Background: a linear drive tilts each thigh of a walking exoskeleton sideways. Its lower end needs a fixing on the thigh tube.

Datum: z runs upward along the tube's flat side, in line with the drive as seen from outside; the drive itself leans 3.2° outward from z. y points out from the tube, whose flat side lies at y = 20; the eye's height is z = 0.
- Drive eye: ball 18 mm wide on a 10 mm pin along x, at y = 52. The pin's grip is 32 mm.
- Upper fixing, z = 24.2: an 11 mm sleeve stands 4 mm out of the tube, with an M8 screw put in from outside (head 13 mm).
- Lower fixing, z = −36.2: an M8 screw arrives through the tube from the far side, and ends 10 mm past the flat side.
- Pull along the drive, upward: 4.8 kN at each step, 7 kN peak.
- Left and right legs use the same part. 40 a year.

The pull acts 32 mm off the tube, so it both slides the part along and tips it. The upper hole has an 11 mm seat, 4 mm deep, in which the sleeve takes the sliding force. The drive's lean adds an outward pull of 390 N, 33 mm below the top edge. Tipping lifts the lower end: (7,000 N × 32 mm + 390 N × 33 mm) over the 69 mm from top edge to lower screw is 3.4 kN. That screw bites into an M8 thread through the 10 mm foot, which holds it in 7075 without a nut.

From the side the body is a triangle running from the foot to an eye of 12 mm radius, so the pull spreads toward both screws. It is 32 mm wide to suit the pin. One 18.1 mm slot runs the whole length above the foot: it takes the drive's ball and lets the upper screw and its key in.

This is all straight milling from bar. The part is symmetric in x, so it turns round for the other leg.

CAD program (build123d, mm):

```python
"""Hip roll anchor. Its eye lies at z = 0, with z upward, and the tube's flat side at y = 20. Its upper hole takes the sleeve and its screw, and its lower one the screw from the tube's far side."""

import math
from build123d import *

THIGH_STEP = 20
SHANK_STEP = 15
CLEAR = {3: 3.4, 4: 4.5, 5: 5.5, 6: 6.6, 8: 8.4}
LEAD_IN = 0.5
EYE_BORE = 10
BALL_W = 18
HIP_BASE = (-20, -4, -340)
HIP_ROLL_Y = 52
HIP_ROLL_Z = -284
ANKLE_BASE = (-60, -4, 313)
ANKLE_ROLL_BASE = (-14, 51, 283)
LUG_R = 12
CLEVIS_W = 32
CLEVIS_GAP = BALL_W + 0.1
MEMBER_X = 37
MEMBER_W = 30
THIGH_W = 35
FACE = MEMBER_W / 2
SLEEVE_D = 11
SLEEVE_SPIGOT = 4
THIGH_FACE = THIGH_W - FACE
FOOT_PAD = 10
HIP_ANCHOR_BOLTS = (-THIGH_STEP, THIGH_STEP)
ANKLE_ANCHOR_BOLTS = (-2 * SHANK_STEP, 2 * SHANK_STEP)
THIGH_CUFF_Z = -245
SHANK_CUFF_Z = 238
CUFF_BOLTS = (-15, 15)
HIP_ROLL_SLOPE = MEMBER_X / (HIP_BASE[2] + HIP_ANCHOR_BOLTS[1])  # seen from outside, the anchor's eye and screws lie in line with the drive
HIP_PAIR, ANKLE_PAIR, ANKLE_ROLL_PAIR = ([(MEMBER_X, eye[2] + z) for z in row] for eye, row in (
    (HIP_BASE, HIP_ANCHOR_BOLTS), (ANKLE_BASE, ANKLE_ANCHOR_BOLTS), (ANKLE_ROLL_BASE, ANKLE_ANCHOR_BOLTS)))
CUFF_AT = {"Thigh": (HIP_ROLL_SLOPE * (THIGH_CUFF_Z + CUFF_BOLTS[0]), THIGH_CUFF_Z), "Shank": (MEMBER_X, SHANK_CUFF_Z)}
CUFF_PAIR = {link: [(x, middle + z) for z in CUFF_BOLTS] for link, (x, middle) in CUFF_AT.items()}  # one of them also holds the roll anchor
X = Vector(1, 0, 0)
Y = Vector(0, 1, 0)


def closed(arcs):
    """The face inside a chain of corners, each one point or an arc's three, joined by lines."""
    edges = []
    for arc, following in zip(arcs, arcs[1:] + arcs[:1]):
        if len(arc) == 3:
            edges.append(Edge.make_three_point_arc(*arc))
        if (following[0] - arc[-1]).length > 1e-6:
            edges.append(Edge.make_line(arc[-1], following[0]))
    face = Face(Wire(edges))
    return face if face.normal_at().Z > 0 else -face


def wrap(circles):
    """The outline of a belt laid anticlockwise round circles (x, y, radius); a negative radius is a hollow, 0 a corner."""
    def normal(a, b):
        return math.atan2(b[1] - a[1], b[0] - a[0]) - math.acos((a[2] - b[2]) / math.dist(a[:2], b[:2]))

    arcs = []
    for k, (x, y, r) in enumerate(circles):
        start, end = normal(circles[k - 1], circles[k]), normal(circles[k], circles[(k + 1) % len(circles)])
        turn = (end - start) % math.tau - (math.tau if r < 0 else 0)
        arcs.append([Vector(x + r * math.cos(start + turn * t), y + r * math.sin(start + turn * t)) for t in ((0, 0.5, 1) if r else (0,))])
    return closed(arcs)


def hole(d, at, way, depth):
    """A hole from at along way."""
    add(Solid.make_cylinder(d / 2, depth, Plane(origin=at, z_dir=way)), mode=Mode.SUBTRACT)


def sink(d, at, way, size=LEAD_IN):
    """A 90 degree countersink at a hole's mouth."""
    add(Solid.make_cone(d / 2 + size, d / 2, size, Plane(origin=at, z_dir=way)), mode=Mode.SUBTRACT)


def seat(d, at, way, depth, lead_in=LEAD_IN):
    """A through bore with a lead-in at both ends."""
    hole(d, at, way, depth)
    sink(d, at, way, lead_in)
    sink(d, Vector(at) + way * depth, -way, lead_in)


def cut_box(x=(-500, 500), y=(-500, 500), z=(-500, 500)):
    """Takes away what lies between these limits."""
    add(Solid.make_box(x[1] - x[0], y[1] - y[0], z[1] - z[0], Plane((x[0], y[0], z[0]))), mode=Mode.SUBTRACT)


def spigot_seat(at, way):
    hole(SLEEVE_D, at, way, SLEEVE_SPIGOT)
    sink(SLEEVE_D, at, way, 0.3)


lower, upper = ((z - HIP_ROLL_Z) * math.hypot(1, HIP_ROLL_SLOPE) for _, z in (HIP_PAIR[1], CUFF_PAIR["Thigh"][0]))
pad = THIGH_FACE + FOOT_PAD
with BuildPart() as part:
    with BuildSketch(Plane.YZ):
        add(wrap([(THIGH_FACE, lower - 9, 0), (pad, lower - 9, 0), (HIP_ROLL_Y, 0, LUG_R), (pad, upper + 9, 0), (THIGH_FACE, upper + 9, 0)]))
    extrude(amount=CLEVIS_W / 2, both=True)
    cut_box(x=(-CLEVIS_GAP / 2, CLEVIS_GAP / 2), y=(pad, 500))
    seat(EYE_BORE, (CLEVIS_W / 2, HIP_ROLL_Y, 0), -X, CLEVIS_W)
    hole(8, (0, pad, lower), -Y, FOOT_PAD)
    hole(CLEAR[8], (0, pad, upper), -Y, FOOT_PAD)
    spigot_seat((0, THIGH_FACE, upper), Y)

result = part.part
```
